One wheel of our small rover isn't driven. It has to turn freely on the steel axle, at its own speed and even backwards while the rover turns.

The axle is 1.8 mm thick. Two plastic walls keep the wheel in place; their faces are 5.8 mm apart. Taking the outer wall's face as zero, the tyre should lie from 0.6 to 4.0 mm. The tyre is soft, 3.4 mm wide, with a free bore of 16.7 mm and a groove round its middle that is 0.5 mm deep and 1.5 mm wide at its mouth. It is pushed on by hand and must stay on.

The load is about 0.6 N and the speed around 50 rpm. Nobody will ever oil it. 100,000 a year.

No oil and a steel axle point to acetal, moulded in one piece with its bearing. At 0.6 N the bore hardly wears, so a bush would only add cost.

The 2 mm bore leaves 0.2 mm of play. To keep the wheel from wobbling I make the hub 5.4 mm long, which fills the room but for 0.2 mm at each wall. The bore's straight part is 4.7 mm, so the wheel can lean by 0.2/4.7, about 2.4 degrees. A hub only as wide as the tyre would lean by about 4.

The rim is 17 mm across, so the tyre is stretched by nearly 2%. A bead 1.2 mm wide and 0.5 mm high fits its groove and holds it sideways. The tool parts round this bead. One side is dished, which leaves a 1.4 mm web and a rim of about 1.2 mm, so there is no thick section to sink.

CAD program (CadQuery, mm):

```python
"""Idler. Turns freely on the axle, between two walls. The hub's outer end is at z = 0, 0.2 from the outer wall's face, and z points to the inner wall."""

from math import radians, tan
import cadquery as cq

DRAFT = 0.6  # the rim, from the bead to the flat side
BODY_D = 2.4
STEP_L = 0.35
IDLER_BORE = 2
HUB_PROUD = 0.4
TYRE_W = 3.4
WHEEL_D, WHEEL_L = 17, 5.4
BEAD_W, BEAD_H = 1.2, 0.5  # keeps the tyre on the rim


def slope(height, draft=DRAFT):
    return abs(height) * tan(radians(draft))


def about(middle, size):
    return middle - size / 2, middle + size / 2


BEAD_AT = HUB_PROUD + TYRE_W / 2
bore_d = IDLER_BORE
rim_d = WHEEL_D
rim_w = TYRE_W
hub_l = WHEEL_L

bore, rim_r, (near, far), (a, b) = bore_d / 2, rim_d / 2, (HUB_PROUD, HUB_PROUD + rim_w), about(BEAD_AT, BEAD_W)
end_r, web = rim_r - slope(far - b), far - 1.4
rim = [
    (rim_r - 0.3, near),
    (rim_r, near + 0.3),
    (rim_r, a),
    (rim_r + BEAD_H, a + 0.2),
    (rim_r + BEAD_H, b - 0.2),
    (rim_r, b),
    (end_r, far - 0.3),
    (end_r - 0.3, far),
]
wheel = (
    cq.Workplane("XZ")
    .polyline([
        (BODY_D / 2, 0),
        (2.3, 0),
        (2.4, web),
        (rim_r - 1.3, web),
        (rim_r - 1.2, near),
        *rim,
        (2.3, far),
        (2.2, hub_l),
        (BODY_D / 2, hub_l),
        (bore, hub_l - STEP_L),
        (bore, STEP_L),
    ])
    .close()
    .revolve(360, (0, 0, 0), (0, 1, 0))
)

result = wheel
```
